A servo's horn sits directly on this part, which delivers 0.177 N m and takes 18 N sideways. Horns have a 21-tooth, 4.8 mm spline and an M2.5 screw. Heights are from the servo's underside.

A pinion with 10 teeth (module 0.25, 20 degrees, shift +0.42) drives it at 3.8:1 from 5.9 mm away toward -x, from z 22.55 to 25.5. Below that pinion, on the same pin, is the third wheel, 9.5 mm across, from z 21.3 to 22.55. The part rests on a gear whose top is at z 23.35. The plastic cover has a 5.0 mm bearing bore from z 26.1 to 28.1, in a boss 6.6 mm across. Two ribs hang from the cover's roof, from z 27.1 to 25.55 and from 2.95 mm off the part's axis outward, with faces 140 degrees either side of +y; they must stop the part 100 degrees each way. The cover's seat for the pinion's pin, from z 25.7 up, comes within 4.35 mm of that axis. A 1.43 mm shaft is pressed in from below up to z 26.2. Pulls on the horn must not load that shaft. Assemblers need a mark for mid-travel. 300,000 a year.

Any joint between wheel and horn would have to carry 0.177 N m, so all of it is one piece, injection moulded from steel powder.

The wheel has 38 teeth, shifted in by 0.79 to suit the 5.9 mm centres, and a 2.0 mm face for the 38 N at its teeth. Above it a 5.7 mm collar bears on the boss when the horn is pulled. Then come a 4.96 mm journal and a spline 3.7 mm long, tapped M2.5 to 4 mm.

The stop is a dog 80 degrees wide, standing round the boss on a foot that joins the collar. It meets the ribs on 1.3 mm2, which keeps the plastic at 36 MPa.

A lug under the wheel marks mid-travel, with a dimple over it to even out the section. The shaft's seat is reamed to 1.41 mm, 0.02 mm tight, with the gear held by its journal so that both run true.

CAD program (CadQuery, mm):

```python
"""Output gear at mid-travel, on its own axis; z = 0 is the wheel's underside, 23.4 above the servo's underside."""

from math import acos, cos, degrees, pi, radians, sin, tan
import cadquery as cq

PRESSURE_ANGLE = 20
DEDENDUM, ROOT_ROUND, THINNING = 1.25, 0.5, 0.06  # in modules; with the bearings' play, thinning leaves 1.6 degrees of backlash at the horn
WHEEL_ADDENDUM = 0.85  # of the third and output wheels: shortened, so that their tips clear the pinions' round roots
OUTPUT_WHEEL = (38, 0.25, -0.79, WHEEL_ADDENDUM)  # count, module, shift, addendum
TOWER_TOP = 28.1
SPLINE_TOP = 31.7
OUTPUT_Z = 23.4
OUTPUT_FACE = 2.0
CASE_FLOAT = 0.1  # between each end of a gear stack and the case
ROOF = 1.0
BEARING_BOSS_D = 6.6
BEARING_BOSS_Z = 26.1
SPLINE_D, SPLINE_ROOT_D, SPLINE_TEETH = 4.8, 4.45, 21  # the 21-tooth horn spline of micro servos
HORN_THREAD_D, HORN_CORE_D, HORN_MOUTH_D = 2.5, 2.05, 3.0  # M2.5 horn screw
HORN_THREAD_DEPTH, HORN_HOLE_DEPTH = 4.0, 5.4
JOURNAL_D = 4.96
THRUST_COLLAR_D = 5.7  # wider than the journal, so that a pull on the horn bears on the boss
LUG_INNER_R, LUG_OUTER_R, LUG_SPAN, LUG_H = 2.6, 4.0, 32, 1.2  # under the wheel: it marks mid-travel, and at the stops is still 10 degrees clear of the third wheel
DIMPLE_INNER_R, DIMPLE_OUTER_R, DIMPLE_DEPTH = 3.1, 3.75, 0.3  # cores out the wheel over the lug
BORE_CHAMFER = 0.1
DOG_AT = 90
DOG_SPAN = 80
DOG_OUTER_R = 4.2
DOG_SIDE_GAP, DOG_END_GAP = 0.1, 0.15
RUNNING_PLAY = 0.02  # of ground pin and shaft in their reamed bores
SHAFT_BORE, SHAFT_GRIP = 1.45, 0.02
SHAFT_D = SHAFT_BORE - RUNNING_PLAY
SHAFT_SEAT_D = SHAFT_D - SHAFT_GRIP  # pressed 2.8 deep into the output gear


def polar(r, angle):
    return r * cos(radians(angle)), r * sin(radians(angle))


def gear_outline(count, module, shift, addendum=1.0):
    """Involute teeth with round roots, one of them on +x."""
    alpha, pitch_r = radians(PRESSURE_ANGLE), count * module / 2
    base_r = pitch_r * cos(alpha)
    tip_r = pitch_r + module * (addendum + shift)
    root_r = pitch_r - module * (DEDENDUM - shift)
    thickness = module * (pi / 2 + 2 * shift * tan(alpha) - THINNING)
    foot_r = max(base_r, root_r + module * ROOT_ROUND)

    def half_angle(r):
        roll = acos(base_r / r)
        return degrees(thickness / (2 * pitch_r) + tan(alpha) - alpha - tan(roll) + roll)

    mid_r = foot_r + 0.45 * (tip_r - foot_r)
    foot, mid, tip, step = half_angle(foot_r), half_angle(mid_r), half_angle(tip_r), 360 / count
    outline = cq.Workplane("XY").moveTo(*polar(foot_r, -foot))
    for at in (step * i for i in range(count)):
        outline = (
            outline
            .threePointArc(polar(mid_r, at - mid), polar(tip_r, at - tip))
            .threePointArc(polar(tip_r, at), polar(tip_r, at + tip))
            .threePointArc(polar(mid_r, at + mid), polar(foot_r, at + foot))
            .threePointArc(polar(root_r, at + step / 2), polar(foot_r, at + step - foot))
        )
    return outline.close()


def spline_outline(z):
    """Round-topped serrations."""
    step = 360 / SPLINE_TEETH
    outline = cq.Workplane("XY", origin=(0, 0, z)).moveTo(*polar(SPLINE_ROOT_D / 2, -step / 2))
    for at in (step * i for i in range(SPLINE_TEETH)):
        outline = outline.threePointArc(polar(SPLINE_D / 2, at), polar(SPLINE_ROOT_D / 2, at + step / 2))
    return outline.close()


def sector_outline(inner_r, outer_r, start, end, z=0):
    middle = (start + end) / 2
    return (
        cq.Workplane("XY", origin=(0, 0, z))
        .moveTo(*polar(inner_r, start))
        .lineTo(*polar(outer_r, start))
        .threePointArc(polar(outer_r, middle), polar(outer_r, end))
        .lineTo(*polar(inner_r, end))
        .threePointArc(polar(inner_r, middle), polar(inner_r, start))
        .close()
    )


def turned(points):
    """A solid of revolution about z, from (r, z) points."""
    return cq.Workplane("XZ").polyline(points).close().revolve(360, (0, 0, 0), (0, 1, 0))


def chamfered_bore(d, length):
    """A bore from z = 0 up, with its lead-in there."""
    return turned([(0, 0), (d / 2 + BORE_CHAMFER, 0), (d / 2, BORE_CHAMFER), (d / 2, length), (0, length)])


collar_top, journal_top, top = BEARING_BOSS_Z - CASE_FLOAT - OUTPUT_Z, TOWER_TOP - CASE_FLOAT - OUTPUT_Z, SPLINE_TOP - OUTPUT_Z
dog_top, dog_ends = TOWER_TOP - ROOF - DOG_END_GAP - OUTPUT_Z, (DOG_AT - DOG_SPAN / 2, DOG_AT + DOG_SPAN / 2)
gear = (
    gear_outline(*OUTPUT_WHEEL).extrude(OUTPUT_FACE)
    .union(cq.Workplane("XY").circle(THRUST_COLLAR_D / 2).extrude(collar_top))
    .union(cq.Workplane("XY").circle(JOURNAL_D / 2).extrude(journal_top))
    .union(spline_outline(journal_top).extrude(top - journal_top))
)
# Stop dog: it stands round the cover's boss, on a foot that reaches in to the collar
for inner_r, height in ((BEARING_BOSS_D / 2 + DOG_SIDE_GAP, dog_top), (JOURNAL_D / 2, collar_top)):
    gear = gear.union(sector_outline(inner_r, DOG_OUTER_R, *dog_ends).extrude(height))
# Lug, and the dimple over it
gear = gear.union(sector_outline(LUG_INNER_R, LUG_OUTER_R, -LUG_SPAN / 2, LUG_SPAN / 2).extrude(-LUG_H))
gear = gear.cut(
    sector_outline(DIMPLE_INNER_R, DIMPLE_OUTER_R, -LUG_SPAN / 2, LUG_SPAN / 2, z=OUTPUT_FACE).extrude(-DIMPLE_DEPTH)
)
# Reamed seat of the sensor shaft
gear = gear.cut(chamfered_bore(SHAFT_SEAT_D, top))
# Hole for the horn screw
gear = gear.cut(turned([
    (0, top - HORN_HOLE_DEPTH),
    (HORN_CORE_D / 2, top - HORN_HOLE_DEPTH),
    (HORN_CORE_D / 2, top - HORN_THREAD_DEPTH),
    (HORN_THREAD_D / 2, top - HORN_THREAD_DEPTH),
    (HORN_THREAD_D / 2, top - (HORN_MOUTH_D - HORN_THREAD_D) / 2),
    (HORN_MOUTH_D / 2, top),
    (0, top),
]))

result = gear
```
